- Holds a robot's cable harness down on a flat metal face, at two places on the elbow.
- The harness measures 35 mm across when squeezed, and lies against the face.
- The face has two M6 threads, 58 mm apart, one on each side of the harness. At one of the places the thread is only 5 mm deep but open behind.
- M6 screws with 12 mm washers.
- Pull on the harness: 150 N, lengthwise or away from the face.
- It may not cut the leads, and it comes off whenever one is replaced.
- Two per robot, 400 a year; no money for a mould.

The metal face already closes one side, so the clamp only has to be a saddle: an arch with two feet. At 400 a year and without a mould it is printed in PA12 and painted.

The arch has a 35 mm bore and 5 mm walls, and its sides run straight down to the face. It is 20 mm long. Even taken as a straight beam of 40 mm span, its crown sees 150 x 40 / 4 = 1,500 N mm on the 79 mm³ that the rounding of its rims leaves, or 19 MPa, less than half of what PA12 bears.

A harness that is pulled aside bears on the bore's rims, and square ones could cut the leads. So the rims are rounded to 2 mm at both ends, from the face up and over the arch.

The feet are 10 mm thick and make the clamp 76 mm wide. With the screws 58 mm apart, their 12 mm washers clear the arch by 0.5 mm. An M6 x 20 passes washer and foot and leaves 8.4 mm, which fills the 5 mm thread and runs out behind.

The part in FreeCAD (millimetres):

```python
"""Elbow clamp."""

import FreeCAD as App
import Part
from FreeCAD import Vector

CLEAR = {3: 3.4, 4: 4.5, 5: 5.5, 6: 6.6, 8: 9, 10: 11, 12: 13.5, 16: 18}
CLAMP_SPOTS = [(-29, 0), (29, 0)]
BUNDLE_D = 35

CLAMP_WALL, CLAMP_FOOT, CLAMP_RIM = 5, 10, 2
bore = BUNDLE_D

half = CLAMP_SPOTS[1][0] + 9
inner = bore / 2
outer = inner + CLAMP_WALL
mid = bore / 2  # height of the bore's axis
width = 20
y = -width / 2

outer_arc = Part.Arc(Vector(-outer, y, mid), Vector(0, y, mid + outer), Vector(outer, y, mid)).toShape()
right = Part.makePolygon([Vector(x, y, z) for x, z in [
    (outer, mid), (outer, CLAMP_FOOT), (half, CLAMP_FOOT), (half, 0), (inner, 0), (inner, mid)]])
inner_arc = Part.Arc(Vector(inner, y, mid), Vector(0, y, mid + inner), Vector(-inner, y, mid)).toShape()
left = Part.makePolygon([Vector(x, y, z) for x, z in [
    (-inner, mid), (-inner, 0), (-half, 0), (-half, CLAMP_FOOT), (-outer, CLAMP_FOOT), (-outer, mid)]])

profile = Part.Wire([outer_arc] + right.Edges + [inner_arc] + left.Edges)
clamp = Part.Face(profile).extrude(Vector(0, width, 0))

ends = [e for e in clamp.Edges if abs(abs(e.CenterOfMass.y) - width / 2) < 1e-4]
rims = [e for e in ends if all(abs(v.X) < bore / 2 + 1 for v in e.Vertexes)]
clamp = clamp.makeFillet(CLAMP_RIM, rims)  # the bore's rims, on which a pulled harness bears

for spot in CLAMP_SPOTS:
    clamp = clamp.cut(Part.makeCylinder(CLEAR[6] / 2, CLAMP_FOOT + 2, Vector(*spot, -1)))

result = clamp
Part.show(result)
```
